The picker of our dispensing machine is open underneath. Close it with a part that also carries its controller board. 40 a year.

Datum: the picker's middle line and the axis of its fingers, with "forward" toward the patients. Two side plates, 8 mm thick, have their outer faces 81 mm from the middle. Their lower edges run from 169 mm forward to 54 mm behind the axis. Each has M4 threads 77 mm from the middle, at 144 and 34 mm forward.

The board is 80 x 120 mm, with holes 70 x 110 mm apart, and lies above the cover on pressed-in M3 standoffs 8 mm high, which need 4.2 mm holes. Its centre is 31 mm left of the middle and 94 mm forward. Its motor drivers get warm. A fixed plate passes 94 mm to the right of the middle. All this is lifted and carried with every delivery, so weight counts.

It carries only a board, so it can be a flat sheet: 1.5 mm 5052 aluminium, laser-cut, about 150 g. The side plates hold it flat along both edges, so I need no folds.

At 168 mm wide, it laps each side plate's outer face by 3 mm and stays 10 mm clear of the fixed plate on the right. It runs from 169 mm forward, level with the plates, to 52 mm behind the axis, 2 mm short of them. Four 4.5 mm holes take M4 screws from below, so board and cover come off as one for service.

The board lies to the left, and its four standoffs are pressed into reamed 4.2 mm holes. That leaves a free strip on the right, where I cut six slots of 40 x 5 mm. They open nearly 1,200 mm² for the drivers' heat, and no slot lies under the board. The sheet is anodised.

The part in CadQuery (millimetres):

```python
"""Picker cover. x runs to the right as the patients see it, y to the back, so forward is negative; the sheet's top lies on z = 0."""

import cadquery as cq


def grid(xs, ys):
    return [(x, y) for x in xs for y in ys]


def about(centre, across, high):
    """The corners of a rectangular hole pattern."""
    return grid(sorted({centre[0] - across / 2, centre[0] + across / 2}), sorted({centre[1] - high / 2, centre[1] + high / 2}))


CLEAR = {3: 3.4, 4: 4.5, 5: 5.5, 6: 6.6, 8: 9, 10: 11}
GUIDES = {20: ((20, 17.5, 14.6, 60, 5, 9.5, 8.5), (30, 4.6, 44, 77.5, 36, 32, 6)),
          15: ((15, 15, 11, 60, 4, 7.5, 5.3), (28, 4.3, 34, 61.4, 26, 26, 5)),
          12: ((12, 8, 10, 25, 3, 6, 4.5), (13, 3, 27, 45.4, 20, 20, 3.5))}
COLUMN_U = 150
COLUMN_W = 40
COLUMN_LEFT = COLUMN_U - COLUMN_W / 2
LIFT_T = 8
LIFT_OUT = COLUMN_LEFT - GUIDES[15][1][0]
LIFT_IN = LIFT_OUT - LIFT_T
CHEEK_T = 8
CHEEK_OUT = LIFT_IN - GUIDES[12][1][0]
CHEEK_IN = CHEEK_OUT - CHEEK_T
TRAY_FRONT = -169
COVER_FIX = (-144, -34)
BOARD_HOLES = about((0, 0), 70, 110)
COVER_T = 1.5
PICKER_BOARD = (-31, -94)


def moved(centre, points):
    return [(centre[0] + x, centre[1] + y) for x, y in points]


CHEEK_U = (-CHEEK_IN - CHEEK_T / 2, CHEEK_IN + CHEEK_T / 2)

cover = (
    cq.Workplane("XY")
    .moveTo(0, (TRAY_FRONT + 52) / 2)
    .rect(2 * (CHEEK_OUT + 3), 52 - TRAY_FRONT)
    .extrude(-COVER_T)
    .edges("|Z")
    .fillet(3)
)
cover = (
    cover.pushPoints(grid(CHEEK_U, COVER_FIX))
    .hole(CLEAR[4])
    .pushPoints(moved(PICKER_BOARD, BOARD_HOLES))
    .hole(4.2)
)

slots = (
    cq.Workplane("XY")
    .pushPoints([(45, y) for y in range(-79, -9, 12)])
    .slot2D(40, 5)
    .extrude(-COVER_T)
)

result = cover.cut(slots)
```
